- Arm on each side of a vehicle, carrying a drive wheel in front and a caster behind, so that both stay on the floor.
- Datum: wheel axle; x to the rear, y up.
- Gearmotor, put in from outside: 88 mm pilot, four M8 screws at (±72, ±20). Its leads need a passage forward to x = -55, 25 mm high.
- Pivot: a steel boss of 35.96 mm, at x = 140, welded in.
- Caster plate: 12.7 mm thick, welded on a level seat at y = 17, from x = 200 to 256.
- Swing: 3 degrees each way, ended by 24 mm rubber buffers at x = -110 and 230, with tops at y = -44.
- The floor plate's top lies at y = -47 but is open within 92 mm of the axle.
- An upright wall crosses the arm's path from x = 187 to 195. The arm swings in its slot, which is 28 mm wide and open above, with its foot at y = -39.
- Load: 1,900 N at the wheel with the payload off centre, doubled over thresholds, 42 mm outboard of the gearmotor's seat.
- Needed each year: 600.

Wheel, pivot and caster lie one behind the other, so the arm is one upright plate: S355, 12.7 mm, laser cut. The pilot bore, boss seat and threads set the wheel's alignment and are milled in one set-up.

The plate is 110 mm deep at the axle, which leaves 11 mm above and below the bore; the open floor there allows it. A notch beside the bore, out to 58 mm, lets the motor's leads through.

At the pivot the arm is 64 mm deep with a 36 mm hole. There 3,800 N × 140 mm bends it at 75 MPa, and the wheel's offset twists the full plate just ahead of it at about 61. Together that is near 130 MPa, against a yield of 355.

The lower edge lies 30.2 mm below the axle at the front buffer and 38.6 at the rear one. With those depths it lands on each buffer at 3 degrees.

CAD program (build123d, mm):

```python
"""Rocker. About the axle, X toward the rear; the gearmotor goes through it from outside."""

import math
from build123d import *

def four(x, y, centre=(0, 0)):
    return [(centre[0] + i * x, centre[1] + j * y) for j in (-1, 1) for i in (-1, 1)]


T13 = 12.7
EDGE_BREAK = 0.2  # on cut edges that a hand meets; pieces too large for the tumbler are brushed
FLOOR = 33  # top of the base plate
CASTER_H = 97
AXLE_Z = 80
REDUCER_BOLTS = four(72, 20)
REDUCER_PILOT, LEAD_NOTCH = 88, (58, 30, 8)  # the motor passes the rocker's pilot bore, and its leads a notch: reach, width, corner
PIVOT_Y = 140
ROCK = 3
BOSS_D = 36
PAD_Y, BUFFER_YS, BUFFER_D, BUFFER_T = (200, 256), (-110, 230), 24, 3
HUNG = (Align.CENTER, Align.CENTER, Align.MAX)
UP = (0, 0, 1)
DOWN = (0, 0, -1)
LEFT = (1, 0, 0)
BACK = (0, 1, 0)


def facing(point, way, x=None):
    """A place at point whose Z points that way."""
    return Plane(point, x_dir=x or (BACK if abs(way[0]) > 0.9 else LEFT), z_dir=way).location


def level(z, spots, way=UP):
    return [facing((x, y, z), way) for x, y in spots]


def holes(d, depth, places, sink=0):
    """Drills the piece being built at each place, against its Z."""
    with Locations(*places):
        Cylinder(d / 2, depth, align=HUNG, mode=Mode.SUBTRACT)
        if sink:
            Cone(d / 2, sink / 2, (sink - d) / 2, align=HUNG, mode=Mode.SUBTRACT)


def break_edges(cuts):
    """Breaks the edges round these faces or openings of the piece being built."""
    chamfer([edge for cut in cuts for edge in cut.edges()], EDGE_BREAK)


def end_faces(piece, axis):
    first, *_, last = piece.faces().filter_by(axis).sort_by(axis)
    return first, last


def sole(y):
    """How far below the axle the rocker's edge lies, so that it lands on the buffer at y at the end of its swing."""
    reach, angle = abs(y - PIVOT_Y) + BUFFER_D / 2, math.radians(ROCK)
    return round((AXLE_Z - FLOOR - BUFFER_T) * math.cos(angle) - reach * math.sin(angle), 1)


(toe, heel), tip, seat = map(sole, BUFFER_YS), BUFFER_YS[0] - BUFFER_D, CASTER_H - AXLE_Z
with BuildPart() as rocker:
    with BuildSketch() as shape:
        Polygon((tip, -toe), (-90, -toe), (-36, -55), (36, -55), (100, -32), (PAD_Y[0], -32), (BUFFER_YS[1] - 16, -heel), (PAD_Y[1], -heel), (PAD_Y[1], seat),
                (PAD_Y[0], seat), (PAD_Y[0], 32), (100, 32), (36, 55), (-36, 55), (-84, 30), (tip, 18 - toe), align=None)
        fillet([v for v in shape.vertices() if abs(v.Y - seat) > 0.1], 5)
    extrude(amount=T13, dir=UP)
    break_edges(end_faces(rocker, Axis.Z))
    with BuildSketch():
        RectangleRounded(*LEAD_NOTCH, align=(Align.MAX, Align.CENTER))
    extrude(amount=T13, mode=Mode.SUBTRACT)
    holes(REDUCER_PILOT, T13, [Pos(0, 0, T13), facing((0, 0, 0), DOWN)], REDUCER_PILOT + 1)
    holes(BOSS_D, T13, [Pos(PIVOT_Y, 0, T13)], BOSS_D + 1)
    holes(8, T13, level(T13, REDUCER_BOLTS))

result = rocker.part
```
